- One of two folding blades on a drone's lifting rotor that turns anticlockwise from above.
- Each rotor lifts 44 N in hover at about 3,800 rpm, and up to 117 N at 6,200 rpm. The motor gives 1.4 N m without end.
- The next rotor's axis is 702 mm away.
- The blade swings on an upright steel bush, 8 mm across, 22 mm from the rotor's axis. Between the washers above and below there is 6.3 mm for it. The lower washer rests on a wave spring, which can give by 0.4 mm.
- It folds by a quarter turn to lie beside its partner, and is flung out on starting.
- Outdoors, in dust and spray mist.
- 18,000 a year of this hand, and replacements must match in weight.

The neighbour allows a radius below 351 mm. At 292 mm the tips clear by 118 mm. Ideal hover then takes √(44³ / (2 x 1.2 x 0.268)) = 364 W, or 0.9 N m at 3,800 rpm, which leaves a third of the motor's torque for the blades' drag. A pitch of 224 mm sets the angle from 24° at 80 mm radius to 7° at the tip.

Repeatable weight and twist at this volume mean moulding, in glass-filled nylon. The mould parts along the blade's mean surface, and the trailing edge stays about 1 mm thick so that it fills.

At 6,200 rpm the blade pulls outward with an estimated 1.9 kN. Across the 21 mm eye with its 8.2 mm bore, (21 − 8.2) x 6.3 = 81 mm² carries that at 24 MPa. A step behind the eye would start a crack, so a wedge runs out from it into the aerofoil. Thrust adds bending there, which the outward pull relieves in part as the blade flexes upward. The neck is to be tested by overspeed.

The wedge ends 34 mm from the bush's axis, where the aerofoil has already risen and twisted. Level with the eye, its end section would leave a step up to 1.4 mm high under the blade, toward the leading edge, on the side that thrust stretches. It is therefore raised by 1.3 mm and sloped up by 12° toward the leading edge, with its sides kept upright for the mould. So it ends inside the aerofoil, about 0.4 mm below the upper skin where it comes nearest.

CAD program (build123d, mm):

```python
"""Blade CCW. The origin is on the bush's axis, at half the eye's height; x runs outward along the blade and z up. Radii count from the rotor's axis."""

from math import atan, degrees, pi, radians, sin, sqrt, tan
from build123d import *

DRAFT = 1
BLADE_PIVOT = 22
BLADE_EYE_D = 21
BLADE_EYE_T = 6.3
BLADE_BUSH_D = 8
BLADE_BORE = BLADE_BUSH_D + 0.2
PROP_R, PROP_PITCH = 292, 224
BLADE_NECK_R, BLADE_SHOULDER_R, BLADE_SECTIONS = 31, 80, 46
BLADE_WIDTH, BLADE_LEAD, BLADE_THICK = (20, 51, 20), (10, 14, 5), (4.5, 4.3, 1.8)  # at neck, shoulder and tip
BLADE_SPINE = (34, 13, 2.2, 1.3, 12)  # where the root's wedge ends, counted from the bush's axis, and its width, height, lift and tilt there, which keep its end inside the aerofoil
BLADE_TIP_TRIM = 2
TRAILING_EDGE = 1
CUT = Mode.SUBTRACT
Z = Vector(0, 0, 1)


def slope(angle):
    return tan(radians(angle))


def level(z):
    return Plane.XY.offset(z)


def across(x):
    return Plane.YZ.offset(x)


def outline(points, radius=0):
    """A polygon sketch, with its corners rounded if a radius is given."""
    with BuildSketch() as sketch:
        Polygon(*points, align=None)
        if radius:
            fillet(sketch.vertices(), radius)
    return sketch.sketch


def holes(points, z, d, depth):
    """Upright holes from the height z; a negative depth goes down."""
    with BuildSketch(level(z)) as sketch:
        with Locations(*points):
            Circle(d / 2)
    extrude(sketch.sketch, depth, mode=CUT)


def both_ways(plan, height, mode=Mode.ADD):
    """Extrudes a plan up and down from the parting at z = 0, with draft."""
    upper = extrude(plan, height, taper=DRAFT, mode=Mode.PRIVATE)
    add([upper, upper.mirror(Plane.XY)], mode=mode)


def blade_rows():
    """Sections at even steps: radius, leading edge ahead of the pivot line, width in plan, pitch angle, thickness."""
    rows = []
    for k in range(BLADE_SECTIONS):
        radius = BLADE_NECK_R + (PROP_R - BLADE_NECK_R) * k / (BLADE_SECTIONS - 1)
        flare = sin(pi / 2 * min((radius - BLADE_NECK_R) / (BLADE_SHOULDER_R - BLADE_NECK_R), 1)) ** 2
        out = (radius - BLADE_SHOULDER_R) / (PROP_R - BLADE_SHOULDER_R)
        lead, width, thick = (neck + flare * (wide + (tip - wide) * out - neck) for neck, wide, tip in (BLADE_LEAD, BLADE_WIDTH, BLADE_THICK))
        trim = BLADE_TIP_TRIM * (k == BLADE_SECTIONS - 1)
        rows.append((radius, lead - trim, width - 2 * trim, flare * degrees(atan(PROP_PITCH / (2 * pi * max(radius, BLADE_SHOULDER_R)))), thick))
    return rows


def camber_point(row, part, hand):
    """The point of a blade section's mean line at that part of its chord; hand is 1 for anticlockwise."""
    radius, lead, width, pitch, _ = row
    y = lead - part * width
    arch = 0.16 * width * part * (1 - part) * min(pitch / 7, 1)
    return Vector(radius - BLADE_PIVOT, hand * y, y * slope(pitch) + arch)


def blade_section(row, hand):
    def skin(part, side):
        half = 1.3 * (row[4] - TRAILING_EDGE / 3) * sqrt(part) * (1 - part) + TRAILING_EDGE / 2 * part
        return camber_point(row, part, hand) + Z * side * half

    stations = (0.01, 0.05, 0.15, 0.33, 0.55, 0.8, 1)
    points = [skin(p, 1) for p in reversed(stations)] + [skin(0, 0)] + [skin(p, -1) for p in stations]
    steps = [-sqrt(p) for p in reversed(stations)] + [0] + [sqrt(p) for p in stations]
    return Face(Wire([Edge.make_spline(points, parameters=steps), Edge.make_line(points[-1], points[0])]))


hand = 1

def section(x, width, height, lift=0, tilt=0):
    """A section of the wedge; the tilt raises it toward the leading edge, and leaves its sides upright."""
    half, edge = width / 2, width / 2 - height / 2 * slope(DRAFT)
    corners = [(half, 0), (edge, height / 2), (-edge, height / 2), (-half, 0), (-edge, -height / 2), (edge, -height / 2)]
    return across(x) * outline([(y, z + lift + hand * y * slope(tilt)) for y, z in corners])

with BuildSketch() as eye:
    Circle(BLADE_EYE_D / 2)
    Rectangle(BLADE_EYE_D, BLADE_EYE_D, align=(Align.MIN, Align.CENTER))
flat = BLADE_EYE_D / 2 + 0.5
with BuildPart() as blade:
    both_ways(eye.sketch, BLADE_EYE_T / 2)
    split(bisect_by=across(flat), keep=Keep.BOTTOM)
    loft([section(flat, BLADE_EYE_D, BLADE_EYE_T), section(*BLADE_SPINE)], ruled=True)
    loft([blade_section(row, hand) for row in blade_rows()])
    holes([(0, 0)], -BLADE_EYE_T / 2, BLADE_BORE, BLADE_EYE_T)

result = blade.part
```
